A parcel station has to see from below whether a drone's left jaw is shut, without any radio. A link from the jaw drives an indicator low on the aircraft's feet. Datum: the indicator's own turning axis, 14 mm above the ground, and the aircraft's mid-length.

- It turns in plain holes in two frames, each 6 mm thick, with inner faces 110 mm in front of and behind mid-length.
- Two bought collars, 2.5 mm bore and 4.5 mm wide, hold it endways on the frames' outer faces.
- The link's eye, 2.6 mm bore and 2.3 mm thick, is centred 173.3 mm in front of mid-length. When the jaw is shut it lies 15 mm from the axis, level with it and inboard.
- The jaw's stroke turns it about 61 degrees, against friction only.
- It sits in spray from the landing plate. 12 a year.

With only friction to overcome, the eye and the collars settle the thickness: 2.5 mm wire. A crank bent on the end of that wire makes shaft, arm and link pin in one piece, with nothing to weld or work loose. Stainless 304 stands the spray without a coating.

The straight part runs from 122 mm behind mid-length to the crank at 166 mm in front. The rear end stays straight, so the wire can be pushed through both frames, and it ends just past the rear collar.

At the front the wire turns inboard for 15 mm, the link's radius, then forward again for 11 mm as the pin. The bends have a 3 mm radius on the centre line. That leaves 8 mm of straight pin, with the link's eye about 3 mm clear of the bend. Shut, the arm lies level; open, it stands up steeply, a difference that shows from the ground.

The model, in FreeCAD:

```python
"""Tell-tale rod. Turns with the left jaw: its crank, which points to +x, shows from the ground whether the carrier is shut."""

import math

import FreeCAD as App
import Part
from FreeCAD import Vector

ROD_D = 2.5
ROD_BEND = 3
CRANK_R, CRANK_Y, CRANK_PIN = 15, -166, 11  # shut, the crank lies level and points inward, 14 above the ground
ROD_END_Y = 122

mid = ROD_BEND * (1 - math.sqrt(0.5))  # from the bend's tangent lines to the middle of its arc

start = Vector(0, ROD_END_Y, 0)
bend1_start = Vector(0, CRANK_Y + ROD_BEND, 0)
bend1_mid = Vector(mid, CRANK_Y + mid, 0)
bend1_end = Vector(ROD_BEND, CRANK_Y, 0)
bend2_start = Vector(CRANK_R - ROD_BEND, CRANK_Y, 0)
bend2_mid = Vector(CRANK_R - mid, CRANK_Y - mid, 0)
bend2_end = Vector(CRANK_R, CRANK_Y - ROD_BEND, 0)
end = Vector(CRANK_R, CRANK_Y - CRANK_PIN, 0)

path = Part.Wire([
    Part.makeLine(start, bend1_start),
    Part.Arc(bend1_start, bend1_mid, bend1_end).toShape(),
    Part.makeLine(bend1_end, bend2_start),
    Part.Arc(bend2_start, bend2_mid, bend2_end).toShape(),
    Part.makeLine(bend2_end, end),
])
profile = Part.Wire([Part.makeCircle(ROD_D / 2, start, Vector(0, -1, 0))])
rod = path.makePipeShell([profile], True, False)

result = rod
Part.show(result)
```
